Cover the toothed belt behind a robot's elbow, and carry a cable guide on the cover. Datum: the hollow joint's axis at the elbow's rear face, x toward the motor, z up, heights off the face.

- M6 threads: 59 mm from the axis at 112°, 162°, 212° and 270° from x, and at (150, 80).
- Belt: 79 mm across round the axis.
- Motor at (132, 23), sliding 2 mm either way along x. Its plate is 116 × 84 and 12 high with screws; the shaft's end stands 37 high.
- A 45 mm sleeve turns on the axis and ends 40 high. A rubber lip on it, 55 mm across, needs a flat inner face at 38.
- The guide's flange, 76 mm across, sits outside with three M4 bolts on a 67 mm circle; nuts inside.

It keeps dust off the belt and comes off for belt changes. 300 a year.

A closed shell with a flat top fits all this, and it can be moulded in ABS with two tool halves parted at the rim and no slides. A simple tool is what 300 a year can carry. The wall is 3 mm throughout, and the sides have 1° of draft.

The outline is a 51 mm radius round the axis that widens to a box over the motor, out to x = 197. This clears the motor plate at the end of its travel. The cover is 41 mm high, so its inner face lies at 38: the rubber lip runs there, and the motor shaft keeps 1 mm. Beyond the shaft the top slopes down at 37°.

A 46 mm hole lets the sleeve turn with 0.5 mm all round. Three holes beside it take the guide's bolts. Five ears, 4 mm thick, stand outside the shell, so the M6 screws stay out of the belt's room and are reached from behind.

The model, in CadQuery:

```python
"""J4 belt cover. The elbow's rear face lies at y = -112, and heights off it run toward +y; x and z are the brief's."""

import math
import cadquery as cq

CLEAR = {3: 3.4, 4: 4.5, 5: 5.5, 6: 6.6, 8: 9, 10: 11, 12: 13.5}


def polar(radius, angle):
    return radius * math.cos(math.radians(angle)), radius * math.sin(math.radians(angle))


def bolt_circle(d, count, start=0):
    return [polar(d / 2, start + 360 * k / count) for k in range(count)]


ELBOW_REAR = -112
J4_COVER_TAPS = [polar(59, a) for a in (112, 162, 212, 270)]
J4_COVER_END_TAP = (150, 80)
J4_COVER_H = 41
J4_COVER_WALL = 3
J4_COVER_EAR = 4
J4_COVER_HOLES = J4_COVER_TAPS + [J4_COVER_END_TAP]
J4_COVER_END, J4_COVER_SLOPE = 197, (169, 37)  # where its top begins to fall, and at what angle
J4_COVER_BORE = 46
COVER_GUIDE_HOLES = bolt_circle(67, 3)


def belt_cover_outline(inset):
    """The cover's outline in x and z: three rounded corners and a round end about the origin."""
    low = (J4_COVER_END - inset, inset - 25)
    high = (J4_COVER_END - inset, 71 - inset)
    shoulder = (70 + inset / 8, 71 - inset)
    radius = 51 - inset

    def touch(point, side):
        """The angle at which a line from point touches the round end."""
        return math.degrees(math.atan2(point[1], point[0]) + side * math.acos(radius / math.hypot(*point)))

    start = touch(shoulder, 1)
    sweep = (touch(low, -1) - start) % 360
    return (
        cq.Sketch()
        .segment(low, high)
        .segment(high, shoulder)
        .segment(shoulder, polar(radius, start))
        .arc(polar(radius, start), polar(radius, start + sweep / 2), polar(radius, start + sweep))
        .segment(polar(radius, start + sweep), low)
        .assemble()
        .reset()
        .vertices(cq.selectors.NearestToPointSelector((*shoulder, 0)))
        .fillet(30 - inset)
        .reset()
        .vertices(">X")
        .fillet(12 - inset)
        .reset()
    )


def across_y(y):
    """A workplane in x and z; it extrudes toward -y."""
    return cq.Workplane("XZ", origin=(0, y, 0))


def belt_cover_shell(inset):
    start, angle = J4_COVER_SLOPE
    slope = cq.Plane(
        origin=(start, ELBOW_REAR + J4_COVER_H, 0),
        xDir=(0, 0, 1),
        normal=(*polar(1, 90 - angle), 0),
    )
    above = cq.Workplane(slope).workplane(offset=-inset).rect(400, 400).extrude(60)
    return (
        across_y(ELBOW_REAR)
        .placeSketch(belt_cover_outline(inset))
        .extrude(inset - J4_COVER_H, taper=1)
        .cut(above)
        .edges()
        .filter(lambda e: e.BoundingBox().ymin > ELBOW_REAR + 1)
        .fillet(6 - inset)
    )


cover = belt_cover_shell(0)
for x, z in J4_COVER_HOLES:
    ear = cq.Solid.makeCone(13, 12.8, J4_COVER_EAR, cq.Vector(x, ELBOW_REAR, z), cq.Vector(0, 1, 0))
    cover = cover.union(cq.Workplane(obj=ear))
cover = cover.cut(belt_cover_shell(J4_COVER_WALL))

ear_holes = (
    across_y(ELBOW_REAR + J4_COVER_EAR)
    .pushPoints(J4_COVER_HOLES)
    .circle(CLEAR[6] / 2)
    .extrude(J4_COVER_EAR)
)
bore = across_y(ELBOW_REAR + J4_COVER_H).circle(J4_COVER_BORE / 2).extrude(J4_COVER_WALL)
guide_holes = (
    across_y(ELBOW_REAR + J4_COVER_H)
    .pushPoints(COVER_GUIDE_HOLES)
    .circle(CLEAR[4] / 2)
    .extrude(J4_COVER_WALL)
)

result = cover.cut(ear_holes).cut(bore).cut(guide_holes)
```
